The tilting part of a robot's head hangs between two upright plates on a turning base. This is the plate on the wiring side.

Datum: the base's top face and the pan axis; y is rearward.

- Inner face 38 mm from the pan axis.
- Tilt bearing, 25 × 42 × 9 mm, fitted from the inside: y −44, 151 mm up.
- Tilt stop: an 8 mm pin, 36 mm from the tilt axis and at 0° tilt 23° below straight ahead of it, reaches 4.5 mm past the inner face and must be caught at −32° and +82°; 500 N.
- A 42 mm square motor passes through at y 38, up to 43 mm high, with leads above it to 62 mm.
- A round housing fills the front, ahead of y −56 and up to 52 mm.
- Outside: a controller on two M3, 78 mm apart, centred at y −14, 98 mm up; a cover on three M3 at (−80, 68), (0, 154) and (56, 108).
- Side load at 3 g: 177 N at the bearing.
- Base 8 mm thick, screwed from below. 30 a year.

The bearing sets the thickness: 9 mm for its seat and 2 mm for a shoulder that touches only the outer ring make 11 mm. I mill the plate from 6061, so the seat, the stop's slot and the outline keep their places to each other.

The top is rounded at 45 mm about the tilt axis. That leaves 4.5 mm outside the stop's slot, which is 9 mm wide and 5.5 mm deep, so the pin never touches bottom. At 500 N the pin presses with 500 / (8 × 4.5) = 14 MPa.

A window 45 mm wide and 67 mm high lets motor and leads through, and the front corner is cut away for the housing. About 77 mm of foot remains, but 5.5 mm of it is a strip behind the window that no screw holds. Even if this plate took the whole side load, 177 × 151 = 27 N m, the other 71.5 mm would see about 19 MPa before the screw holes.

Two M5 threads hold the foot, and two reamed holes for 4 mm pins line the bearing up with the opposite one. Five M3 threads take controller and cover. The plate is powder coated, with the bearing's seat, the stop's slot, the foot and all holes masked.

The model, in build123d:

```python
"""Cable cheek: the plate on the wiring side, drawn at its height above the robot's floor.

The pan axis is x = y = 0, and the base's top face is z = 670. The plate stands toward -x, which is the head's right as it looks forward.
"""

import math
from functools import cache
from build123d import *

PITCH = {3: 0.5, 4: 0.7, 5: 0.8, 6: 1.0, 8: 1.25, 12: 1.75}
BEARINGS = {"6002": (15, 32, 9), "6204": (20, 47, 14), "6905": (25, 42, 9), "698": (8, 19, 6), "6900": (10, 22, 6)}
LEAD_IN = 0.5
SIDES = (-1, 1)
EAR = 7
UNITS = {"Servo driver": (110, 70, 30), "Contactor": (60, 44, 46), "Fuse holder": (120, 34, 30), "Converter": (64, 56, 26),
         "Computer": (150, 110, 52), "Network switch": (96, 70, 28), "Inertial unit": (36, 36, 14), "Injector": (70, 40, 24),
         "Head controller": (64, 44, 14), "Processor": (66, 40, 20), "Minus bar": (120, 16, 14)}
TILT_RANGE = (-32, 82)
YOKE_Z = 670
YOKE_FRONT = -56
YOKE_REAR = 66
DRUM_TOP = 722
CHEEK_X = 38
CHEEK_T = 11
TILT_Y, TILT_Z, APEX_R = -44, 821, 45
ARM = [(-96, YOKE_Z), (-85, 915), (75, 779), (YOKE_REAR, YOKE_Z)]
ARM_SCREWS = [(-80, 738), (0, 824), (56, 778)]
CHEEK_PIN_HOLE = 4.03
CHEEK_SCREW_Y, CHEEK_PIN_Y, HEAD_CONTROLLER_AT = (-44, 8), (-30, -6), (-14, 768)
MODULE = 1
WHEEL_TEETH = 60
WORM_R = 8
WORM_Y = WHEEL_TEETH * MODULE / 2 + WORM_R
MOTOR_W = 42
BEARING_SUNK = 2
HEAD_SHOULDER = 37
STOP_PIN, STOP_PIN_R, STOP_PIN_LOW, STOP_SLOT = (8, 85), 36, 23, (9, 5.5)  # at 0 degrees of tilt the pin stands so many degrees below straight ahead; it runs in a slot in each cheek
HIGH = (Align.CENTER, Align.CENTER, Align.MAX)
X, Y, Z = Vector(1, 0, 0), Vector(0, 1, 0), Vector(0, 0, 1)


def under(z):
    """A face that looks down; v runs along -y."""
    return Plane((0, 0, z), x_dir=X, z_dir=-Z)


def flipped(spots):
    return [(u, -v) for u, v in spots]


def outline(points, radius=0, plane=Plane.XY):
    """A closed outline, with one radius or a radius for each corner."""
    radii = radius if isinstance(radius, (list, tuple)) else [radius] * len(points)
    with BuildSketch(plane) as sketch:
        with BuildLine():
            Polyline(*points, close=True)
        make_face()
        for point, r in zip(points, radii):
            if r:
                fillet(sketch.vertices().sort_by_distance((*point, 0))[0], r)
    return sketch.sketch


def inset(points, by, closed=False):
    """The same line moved to its right; by is one distance, or one for each side."""
    pairs = list(zip(points, points[1:] + points[:closed]))
    lines = []
    for (a, b), d in zip(pairs, by if isinstance(by, (list, tuple)) else [by] * len(pairs)):
        way = (Vector(b) - Vector(a)).normalized()
        lines.append((Vector(a) + way.cross(Z) * d, Vector(b) + way.cross(Z) * d, way))
    met = [p + u * ((q - p).cross(v).Z / u.cross(v).Z) for (p, _, u), (q, _, v) in zip(lines[-1:] * closed + lines, lines[1 - closed:])]
    return [(p.X, p.Y) for p in (met if closed else [lines[0][0], *met, lines[-1][1]])]


def holes(face, spots, d, depth):
    with Locations(face), Locations(*spots):
        Cylinder(d / 2, depth, align=HIGH, mode=Mode.SUBTRACT)


def tapped(face, spots, d, depth):
    """Blind threads, drilled three pitches deeper."""
    holes(face, spots, d, depth)
    holes(face, spots, d - PITCH[d], depth + 3 * PITCH[d])


def reamed(face, spots, d, depth):
    """Blind dowel holes, drilled 1 mm deeper, with the drill's point."""
    holes(face, spots, d, depth + 0.5)
    holes(face, spots, drill := round(d - 0.2, 1), depth + 1)
    with Locations(face.offset(-depth - 1)), Locations(*spots):
        Cone(0, drill / 2, 0.3 * drill, align=HIGH, mode=Mode.SUBTRACT)


def ear_spots(unit, x=0, y=0):
    return [(x + s * (UNITS[unit][0] / 2 + EAR), y) for s in SIDES]


HEAD_SEAT_R = (BEARINGS["6905"][1] - 0.02) / 2
CHEEK_MID = CHEEK_X + CHEEK_T / 2


def bearing_seat(face, depth):
    """A 6905 seat with its lead-in and a shoulder that touches the outer ring only."""
    holes(face, [(0, 0)], 2 * HEAD_SEAT_R, depth)
    holes(face, [(0, 0)], HEAD_SHOULDER, depth + BEARING_SUNK)
    with Locations(face):
        Cone(HEAD_SEAT_R, HEAD_SEAT_R + LEAD_IN, LEAD_IN, align=HIGH, mode=Mode.SUBTRACT)


def arm_outline(x, by=(0, 0, 0, 0)):
    return outline(inset(ARM, list(by), closed=True), [0, APEX_R - (by[0] + by[1]) / 2, 10, 0], Plane.YZ.offset(x))


def stop_slot():
    """In a cheek, on YZ; the pin meets its ends at the ends of the tilt's range."""
    play = math.degrees((STOP_SLOT[0] - STOP_PIN[0]) / 2 / STOP_PIN_R)
    with BuildSketch(Plane.YZ) as slot:
        with BuildLine(mode=Mode.PRIVATE) as arc:
            CenterArc((TILT_Y, TILT_Z), STOP_PIN_R, 180 + STOP_PIN_LOW - TILT_RANGE[1] + play, TILT_RANGE[1] - TILT_RANGE[0] - 2 * play)
        SlotArc(arc.edge(), STOP_SLOT[0])
    return slot.sketch


def cheek(side):
    """What both cheeks share; the bearing goes in from between them."""
    inner = Plane((side * CHEEK_X, 0, 0), x_dir=Y, z_dir=X * -side)
    on_inner = lambda spots: [(y, -side * z) for y, z in spots]
    with BuildPart() as part:
        extrude(arm_outline(side * CHEEK_X), CHEEK_T, dir=X * side)
        with BuildSketch(Plane.YZ):
            with Locations((YOKE_FRONT, DRUM_TOP)):  # for the round housing in front, with a relief in the corner
                Rectangle(60, 60, align=Align.MAX)
            with Locations((YOKE_FRONT - 3.5, DRUM_TOP - 3.5)):
                Circle(5.3)
            with Locations((WORM_Y, YOKE_Z)):  # for the pan motor and the leads
                RectangleRounded(MOTOR_W + 3, 134, 5.5)
        extrude(amount=60, both=True, mode=Mode.SUBTRACT)
        bearing_seat(Location(inner) * Pos(*on_inner([(TILT_Y, TILT_Z)])[0]), CHEEK_T - BEARING_SUNK)
        extrude(stop_slot(), CHEEK_X + STOP_SLOT[1], dir=X * side, mode=Mode.SUBTRACT)
        tapped(under(YOKE_Z), flipped([(side * CHEEK_MID, y) for y in CHEEK_SCREW_Y]), 5, 10)
        reamed(under(YOKE_Z), flipped([(side * CHEEK_MID, y) for y in CHEEK_PIN_Y]), CHEEK_PIN_HOLE, 8)
    return part.part


@cache
def make_cable_cheek():
    with BuildPart() as part:
        add(cheek(-1))
        holes(Plane.YZ.offset(-CHEEK_X), ear_spots("Head controller", *HEAD_CONTROLLER_AT) + ARM_SCREWS, 3, CHEEK_T)
    return part.part


result = make_cable_cheek()
```
